82 of these make one track of a 1/16 model tank. Datum: the link's own pin axis at x 0, z 0; y from the track's middle, z toward the wheels.
- Pitch 11.7 when pulled taut. Pins 1.2 in diameter, 38.6 long under the head, fast in one link and free in the next.
- Sprocket: 11 teeth at y 17.35 to 19.3 on both sides, 3.8 wide just inside the pin circle, pushing either way.
- Wheels roll at z 1.5. Their flanges leave a gap from y -2 to 2, and their edges run 0.4 above the rolling face. The track must not slip off sideways.
- Two of the three return rollers stand on stalks across the track's middle. The stalks' surface is 3.7 from the rolling face, or 3.6 once the track has pressed the rollers down by their play on the pins.
- Bends 33 degrees inward round the sprocket, 38 round the idler, and a little outward.
- Pull 27 N, 48 N for a moment when the track is blocked.
- Width up to 40, two pads showing outside. Light, as 3.28 million are needed a year.

The link is moulded in acetal, which is light, slides well on steel and needs no finishing. Two side slides in the mould core the hinge holes.

At one end, connectors at y 17.2 to 19.3 grip the pin and meet the sprocket's teeth. They are 6.4 long, which leaves 5.3 mm between neighbours for a tooth. At the other end, two knuckles 3 mm across turn on the next pin. Their holes are 1.4 wide and centred at 11.6, so a taut pin stands at exactly 11.7. At 48 N the walls beside the holes carry 48 / (4 x 0.8 x 3.4) = 4.4 MPa. More falls on the necks, 1.5 x 3 mm, that join the connectors to the body: 24 N at 1.25 mm out bends each with 24 x 1.25 / (3 x 1.5² / 6) = 27 MPa, under half of the 60 or more at which acetal yields. A saddle, open toward the wheels, backs the pin in the middle.

The horn is 3 mm wide at its foot, with 0.5 to each wheel flange. It is 3.5 high, so it overlaps the flanges by 3.1 and clears the stalks by 0.1 with the rollers pressed down. Round pockets and a hollow under the horn thin the 4 mm body.

The part in CadQuery (millimetres):

```python
"""Track link."""

import cadquery as cq

SIDES = {"left": -1, "right": 1}
KNURL_PRESS = 0.03
PLAY = 0.2  # of a moulded piece on its pin, and at each of its ends
PITCH = 11.7
LINK_OUT, LINK_IN, PAD_GAP, PAD_Y = 2.5, 1.5, 0.95, 17.0
LUG_Y0, LUG_Y1, LUG_L, KNUCKLE_Y, KNUCKLE_R = 17.2, 19.3, 6.4, 13.6, 1.5
PIN_D, LINK_POCKET_Y, HORN_H = 1.2, 9.5, 3.5
KNUCKLE_X = PITCH - PLAY / 2  # a pin that is pulled against its knuckle stands at the pitch


def panel(x0, x1, y0, y1, z, height):
    return (
        cq.Workplane("XY", origin=((x0 + x1) / 2, (y0 + y1) / 2, z))
        .rect(abs(x1 - x0), abs(y1 - y0))
        .extrude(height)
    )


def rod(x, y, side, d, length):
    """A rod along y that starts at y on that side and runs outward."""
    return cq.Workplane("XZ", origin=(x, side * y, 0)).circle(d / 2).extrude(-side * length)


def link_notches():
    """Where the knuckles and the saddle of the link before this one lie, as (y0, y1)."""
    return [(-LUG_Y0, 0.2 - KNUCKLE_Y), (-1.3, 1.3), (KNUCKLE_Y - 0.2, LUG_Y0)]


link = (
    panel(PAD_GAP, PITCH - PAD_GAP, -PAD_Y, PAD_Y, -LINK_OUT, LINK_OUT + LINK_IN)
    .faces("<Z")
    .edges()
    .chamfer(0.3)
)
link = link.cut(panel(0, PITCH, -1.1, 1.1, -LINK_OUT, 0.9))

for side in SIDES.values():
    lug = (
        cq.Workplane("XZ", origin=(0, side * LUG_Y0, 0))
        .rect(LUG_L, 2 * LINK_IN)
        .extrude(-side * (LUG_Y1 - LUG_Y0))
        .edges("|Y")
        .fillet(1)
    )
    link = link.union(lug)
    for x in (-2, 2):
        link = link.union(rod(x, LUG_Y1, side, 1.6, 0.5))
    link = (
        link.union(panel(PAD_GAP, LUG_L / 2, side * PAD_Y, side * LUG_Y0, -LINK_IN, 2 * LINK_IN))
        .union(rod(PITCH, KNUCKLE_Y, side, 2 * KNUCKLE_R, PAD_Y - KNUCKLE_Y))
        .cut(rod(0, LUG_Y0, side, PIN_D - KNURL_PRESS, LUG_Y1 - LUG_Y0))
        .cut(rod(KNUCKLE_X, KNUCKLE_Y, side, PIN_D + PLAY, PAD_Y - KNUCKLE_Y))
    )
    pocket = (
        cq.Workplane("XY", origin=(PITCH / 2, side * LINK_POCKET_Y, LINK_IN))
        .circle(7 / 2)
        .extrude(-2.5)
    )
    link = link.cut(pocket)

for y0, y1 in link_notches():
    link = link.cut(panel(0, KNUCKLE_R + 0.2, y0, y1, -LINK_OUT, LINK_OUT + LINK_IN))

# The centre connector is a saddle under the pin, open to the core
saddle = (
    cq.Workplane("XZ", origin=(PITCH, 0, 0))
    .circle(KNUCKLE_R)
    .extrude(1.1, both=True)
    .cut(
        cq.Workplane("XZ", origin=(KNUCKLE_X, 0, 1.5))
        .slot2D(3 + PIN_D + PLAY, PIN_D + PLAY, 90)
        .extrude(2, both=True)
    )
    .cut(panel(PITCH, PITCH + 4, -2, 2, 0, 4))
)
link = link.union(saddle)

horn = (
    cq.Workplane("XY", origin=(PITCH / 2, 0, LINK_IN))
    .rect(4.8, 3)
    .workplane(offset=HORN_H)
    .rect(2, 1.4)
    .loft()
)
link = link.union(horn)

core = cq.Workplane("XY", origin=(PITCH / 2, 0, -LINK_OUT)).slot2D(5, 3.6).extrude(2.7)
link = link.cut(core)

result = link
```
